Floor of a countertop baking machine: it closes the underside and carries electrical units. x is from the middle, y back from the apron's face, z up from the bench.

- Fits between side panels at x ±198, apron at y 1.2 and rear cover at y 470; underside at z 25.
- Steel cross bars of the frame stand on it. Feet are screwed up through it with M6 at x ±148, y 24 and 450. The machine weighs up to 70 kg, about 170 N a foot.
- Covers fix to it with M4: front x 0, ±162, z 75; rear x 0, ±150, z 70; sides y 70, 250, 430, z 55.
- Small units on nine M4 screws, and an earth bolt; a power supply on four M3, 77 × 105 mm apart, centred at (90, 320).
- A 64 m³/h fan blows in; the air must leave below the controls, near y 92.
- Liquid may drip at x ±162, y 302 to 348.
- 300 a year.

A folded tray does this job: floor and four 60 mm walls from one sheet of 1.2 mm stainless 304, laser cut and bent, short walls first. Stainless suits a floor that oil and water may reach. The feet are screwed up against the cross bars, so the sheet between them is mainly squeezed and need not be thick.

The walls reach z 85, high enough for all the cover screws. Sheet this thin holds no useful M4 thread, so 21 self-clinching nuts go into 5.4 mm holes. The corners are left open with reliefs, which saves welding.

Air leaves through 29 slots of 46 × 4 mm under the controls, about 52 cm² in all. At the fan's full 64 m³/h that is 3.4 m/s. Two 70 × 4 mm slots on each side, centred at x ±162.5, drain what drips there. The supply has 3.4 mm clearance holes, and one 4.5 mm hole takes an earth bolt.

The part in FreeCAD (millimetres):

```python
"""Base pan."""

import FreeCAD as App
import Part
from FreeCAD import Vector

SHEET = 1.2  # also the inside bend radius
HALF = 198  # half the width between the side panels
DEPTH = 470
FOOT_H = 25
FOOT_X, FRONT_FOOT_Y = 148, 24
REAR_FOOT_Y = 450
PAN_H = 60
CLEAR = {3: 3.4, 4: 4.5, 5: 5.5, 6: 6.6, 8: 9}  # clearance holes
CLINCH_HOLE = 5.4  # M4 self-clinching nut of type SP, for annealed stainless sheet from 1 thick and to 90 HRB
HEAD_BACK, BAR_W = 345, 40
BAR_Y = HEAD_BACK - BAR_W / 2
LEVER_T = 8
FRAME_X = 173  # inner faces of the frame's sides
WASHER_T = 2.5
LEVER_X = FRAME_X - WASHER_T - LEVER_T  # middle of each pair of drains
SUPPLY_HOLES = [(x, y) for x in (-52.5, 52.5) for y in (-38.5, 38.5)]
RELAY_EAR = 30
BUZZER_EAR = 20

SUPPLY, BUZZER = (90, 320), (90, 130)
RELAY, MOTOR_GUARD = (-100, 150), (-70, 300)
MAINS_BLOCK = (0, 135)
CAVITY_BLOCKS = [(0, y) for y in (185, 245)]  # two terminal blocks, on one screw each
FEET = [(x, y) for x in (-FOOT_X, FOOT_X) for y in (FRONT_FOOT_Y, REAR_FOOT_Y)]
APRON_SCREWS = [(x, 75) for x in (-162, 0, 162)]
PAN_SIDE_SCREWS = [(y, 55) for y in (70, 250, 430)]
LOW_REAR_SCREWS = [(x, 70) for x in (-150, 0, 150)]
FLOOR_SCREWS = [
    *[(x + ear, y) for x, y in (RELAY, MOTOR_GUARD) for ear in (-RELAY_EAR, RELAY_EAR)],
    *[(BUZZER[0] + ear, BUZZER[1]) for ear in (-BUZZER_EAR, BUZZER_EAR)],
    MAINS_BLOCK,
    *CAVITY_BLOCKS,
]
EARTH_BOLTS = [(-140, 230)]
SUPPLY_SCREWS = [(SUPPLY[0] + y, SUPPLY[1] - x) for x, y in SUPPLY_HOLES]


def rounded_box(width, length, height, z, radius):
    """A box on this z, centred in x and y, with its bottom edges along y rounded."""
    box = Part.makeBox(width, length, height, Vector(-width / 2, -length / 2, z))
    edges = [
        e
        for e in box.Edges
        if abs(e.CenterOfMass.z - z) < 1e-6 and abs(e.CenterOfMass.y) < 1e-6
    ]
    return box.makeFillet(radius, edges)


def channel(width, length, height, inset):
    """A floor on z = 0 with a folded wall at -x and +x; the walls run past the floor's ends, above the bends."""
    corner = 3 * SHEET
    inside = rounded_box(width - 2 * SHEET, length, height, SHEET, SHEET)
    walls = [
        Part.makeBox(
            SHEET, length - 2 * inset, height - corner, Vector(x, -length / 2 + inset, corner)
        )
        for x in (-width / 2, width / 2 - SHEET)
    ]
    folded = rounded_box(width, length - 2 * corner, height, 0, 2 * SHEET).cut(inside)
    return folded.multiFuse(walls).removeSplitter()


def tray(width, length, height):
    """A tray on z = 0 with four walls of this height and relieved, open corners."""
    gap = 0.5
    front_and_back = channel(length, width, height, SHEET + gap)
    front_and_back = front_and_back.rotated(Vector(0, 0, 0), Vector(0, 0, 1), 90)
    return channel(width, length, height, 0).fuse(front_and_back).removeSplitter()


def floor_slot(x, y, length, width):
    """A cutter through the floor for a slot along y, of this overall length."""
    r = width / 2
    s = length / 2 - r
    wire = Part.Wire(
        [
            Part.LineSegment(Vector(x + r, y - s, FOOT_H), Vector(x + r, y + s, FOOT_H)).toShape(),
            Part.Arc(
                Vector(x + r, y + s, FOOT_H),
                Vector(x, y + s + r, FOOT_H),
                Vector(x - r, y + s, FOOT_H),
            ).toShape(),
            Part.LineSegment(Vector(x - r, y + s, FOOT_H), Vector(x - r, y - s, FOOT_H)).toShape(),
            Part.Arc(
                Vector(x - r, y - s, FOOT_H),
                Vector(x, y - s - r, FOOT_H),
                Vector(x + r, y - s, FOOT_H),
            ).toShape(),
        ]
    )
    return Part.Face(wire).extrude(Vector(0, 0, SHEET))


pan = tray(2 * HALF, DEPTH - SHEET, PAN_H).translated(Vector(0, (DEPTH + SHEET) / 2, FOOT_H))

# main air outlet, under the controls
pan = pan.cut([floor_slot(11 * i, 92, 46, 4) for i in range(-14, 15)])

# drains, where liquid may drip
pan = pan.cut([floor_slot(x + dx, BAR_Y, 70, 4) for x in (-LEVER_X, LEVER_X) for dx in (-4, 4)])

# holes in the floor
for places, d in (
    (FEET, CLEAR[6]),
    (SUPPLY_SCREWS, CLEAR[3]),
    (EARTH_BOLTS, CLEAR[4]),
    (FLOOR_SCREWS, CLINCH_HOLE),
):
    pan = pan.cut([Part.makeCylinder(d / 2, SHEET, Vector(x, y, FOOT_H)) for x, y in places])

# clinch nuts in the front, rear and side walls
pan = pan.cut(
    [
        Part.makeCylinder(CLINCH_HOLE / 2, 3 * SHEET, Vector(x, 0, z), Vector(0, 1, 0))
        for x, z in APRON_SCREWS
    ]
)
pan = pan.cut(
    [
        Part.makeCylinder(CLINCH_HOLE / 2, 2 * SHEET, Vector(x, DEPTH, z), Vector(0, -1, 0))
        for x, z in LOW_REAR_SCREWS
    ]
)
pan = pan.cut(
    [
        Part.makeCylinder(
            CLINCH_HOLE / 2, 2 * (HALF + SHEET), Vector(-HALF - SHEET, y, z), Vector(1, 0, 0)
        )
        for y, z in PAN_SIDE_SCREWS
    ]
)

result = pan
Part.show(result)
```
